This hook stops a plug-in unit from being fitted to or pulled off a busway duct while it is switched on. 3,000 a year.

Datum: its pivot, a 10 mm post with 3.34 mm of axial room.
- The duct's face is 58 mm behind the pivot, with a locking slot in line with it. The hook must enter at OFF, and away from OFF catch the slot's edge on the load side.
- The unit's stabs reach 82 mm behind that face and grip at 68 mm. If the unit is offered up switched ON, the hook must miss the slot and hold the stabs well short of gripping.
- The cam's axis is 62 mm ahead and 40 mm to the load side. Its radius is 24 mm at OFF and 30 mm otherwise.
- The return spring is 10 mm inside, 28 mm long, 13 N. It stands on the box's back, 26.5 mm behind the pivot and 26 mm to the line side. The back is slotted for the hook and behind the spring.

Forcing the handle with the hook blocked puts about 1.1 kN on it at the cam.

Cam, pivot and duct lie in one plane, so the hook is a flat lever, laser cut from 3.04 mm 51CrV4, then hardened, tempered and coated with zinc flake. That leaves 0.3 mm of play on its post. It is clamped flat while it is tempered, as a warped hook would use up that play and bind.

A nose of 5 mm radius rests on the cam. The cam pushes it 6 mm at 62 mm from the pivot, which moves the tail about 5.6 mm sideways at the duct's face. A notch there, 7 mm deep on the load side, lets the duct's wall in and holds it.

The tail reaches 48 mm past the face. Swung aside, it should meet the duct beside the slot and stop the stabs' tips 34 mm in. The slot's size isn't given, so this is to be tested.

An 8.6 mm wide nib keeps the return spring in line.

The notch leaves only 7 mm, the weak spot. If the duct blocks the tail's tip, full handle force puts 1.1 kN x 62 / 106 = 640 N on it, 49.5 mm from the notch's pivot end. Leaving out the corners' radii, the stress there is 640 x 49.5 x 6 / (3.04 x 7²) = 1,280 MPa, 3.6 times the 355 MPa at which S355 yields. A hook of S355 would bend, and the unit could be forced on when it isn't pushed home.

So the steel is 51CrV4, hardened and tempered to a yield point of at least 1,400 MPa, which is 9% above that stress. The notch's inner corners have 1 mm radii, as a sharp corner in steel this hard can start a crack. The coating is zinc flake, as electroplating can make such steel brittle. A test must still show what force the lock takes.

The model, in FreeCAD:

```python
"""Duct hook."""

import FreeCAD as App
import Part
from FreeCAD import Vector

SHEET = 1.52
PLATE = 3.04
PLAY = 0.3
SADDLE_DEPTH = 30
AXIS_X = 90
AXIS_Y = 102
CAM_R = 24
PIN = 10
RETURN_LENGTH = 28
NIB = 4.3
LEVER_TAIL = 7
HOOK_X = 28
HOOK_Y = 62
HOOK_SPRING = 36
HOOK_REACH = 48
NOSE = 5


def outline(points, corner=0):
    wire = Part.makePolygon([Vector(x, y, -PLATE / 2) for x, y in points + points[:1]])
    shape = Part.Face(wire).extrude(Vector(0, 0, PLATE))
    if corner:
        # Only the upright edges have their middle at z = 0
        shape = shape.makeFillet(corner, [e for e in shape.Edges if abs(e.CenterOfMass.z) < 1e-4])
    return shape


def panel(x0, x1, y0, y1, corner=0):
    return outline([(x0, y0), (x1, y0), (x1, y1), (x0, y1)], corner)


def disc(x, y, d):
    return Part.makeCylinder(d / 2, PLATE, Vector(x, y, -PLATE / 2))


def both_sides(half):
    return half + [(x, -y) for x, y in reversed(half)]


# Away from OFF its notch holds the duct's wall, or its tip misses the duct's slot and keeps the stabs off the bars;
# on a plug that is not pushed home it can't swing, and blocks the cam
duct, axis, spring = -SADDLE_DEPTH - HOOK_X, AXIS_X - HOOK_X, HOOK_SPRING - HOOK_Y
seat, nose = SHEET + RETURN_LENGTH - HOOK_X, AXIS_Y - CAM_R - NOSE - HOOK_Y
hook = outline(both_sides([(duct - HOOK_REACH, -LEVER_TAIL), (-22, -LEVER_TAIL), (0, -13), (axis + 8, -5)]), 2)
hook = hook.multiFuse([
    panel(axis - NOSE, axis + NOSE, 0, nose),
    disc(axis, nose, 2 * NOSE),
    panel(seat, seat + 12, spring - 7, 0, 0.5),
    panel(-8 - HOOK_X, seat + 2, spring - NIB, spring + NIB, 1),
]).removeSplitter()
# The notch is the weak spot: hardened 51CrV4, with rounded inner corners against cracks
hook = hook.cut(panel(duct - 4, duct + 1.5, 0, LEVER_TAIL + 2, 1))
hook = hook.cut(disc(0, 0, PIN + PLAY))

result = hook.removeSplitter()
Part.show(result)
```
